Air in a prosthetic knee's damping cylinder passes through two small check valves, one for each direction. This part is the housing of such a valve. One design must serve both, fitted either way round. Sizes in mm.

- Cylinder: a 5.0 hole, 11 deep, ending on a shoulder around a 4 bore. The hole's approach is 5.1 wide and 26 long.
- Needle: it comes through the 4 bore, tapers from 3 to 0.6 over 5, and must be able to close the end that faces it with a 1.5 opening.
- Inside: a 3 ball, a spring of 2.5 outside diameter, and a retainer with a 3.53 land, 3 long. The retainer's outer end lies flush with the housing's and has a 1.5 hole, which the needle closes when that end faces it. The retainer reaches 8.2 in from its end, and the ball needs about 0.8 of lift.
- Pressure: up to 6 bar; no leak past the outside.
- 1,600 a year.

Fitting either way round means that both ends must look alike from outside. Each has a nose of 4.7 mm that finds the hole, then a bevel up to the 5.03 mm body, which presses in 0.03 mm tight and seals.

The length is 15 mm. From the seat's end come a 1.5 mm orifice that the needle can close, a 2.2 mm throat, and the ball's seat 3.5 mm in. The rest is a 3.5 mm bore. The seated ball's top lies 6.0 mm from that end and the retainer's tip at 6.8 mm, which gives the lift.

Around the 3 mm ball the bore leaves 2.6 mm², more than the orifice's 1.8 mm², so the orifice and needle control the flow.

Free-cutting brass suits a small turned part with a clean seat. Outside, bore and seat are cut in one chucking, which keeps the ball concentric.

The model, in build123d:

```python
"""Valve sleeve. Origin on the seat's end."""

from math import radians, tan
from build123d import *

PRESS = 0.03  # the body's diameter over that of its hole
BREAK = 0.3
DRILL_POINT = 0.5 / tan(radians(59))  # height of a drill's point for each mm of its diameter
SLEEVE_D, SLEEVE_LENGTH, SLEEVE_BORE, SLEEVE_NOSE_D, SLEEVE_NOSE = 5, 15, 3.5, 4.7, 0.7
ORIFICE, THROAT, THROAT_LENGTH, BALL_SEAT = 1.5, 2.2, 1, 3.5


def half_section(*points):
    """The half section (radius, z) of a round piece, to be revolved about z."""
    with BuildSketch(Plane.XZ) as section:
        with BuildLine():
            Polyline(*points, close=True)
        make_face()
    return section.sketch


def drilled(d, depth):
    """A drilled hole that runs down from the origin and ends in the drill's point."""
    with BuildPart() as hole:
        revolve(half_section((0, 0), (d / 2, 0), (d / 2, -depth), (0, -depth - d * DRILL_POINT)), Axis.Z)
    return hole.part


with BuildPart() as sleeve:
    bore, nose, seat = ORIFICE / 2, SLEEVE_NOSE_D / 2, (SLEEVE_D + PRESS) / 2
    end = [(bore, 0), (nose, 0), (nose, SLEEVE_NOSE), (seat, SLEEVE_NOSE + BREAK)]
    revolve(half_section(*end, *((r, SLEEVE_LENGTH - z) for r, z in reversed(end))), Axis.Z)
    with Locations((0, 0, SLEEVE_LENGTH)):
        add(drilled(SLEEVE_BORE, SLEEVE_LENGTH - BALL_SEAT - (SLEEVE_BORE - THROAT) * DRILL_POINT), mode=Mode.SUBTRACT)
        add(drilled(THROAT, SLEEVE_LENGTH - BALL_SEAT + THROAT_LENGTH), mode=Mode.SUBTRACT)

result = sleeve.part
```
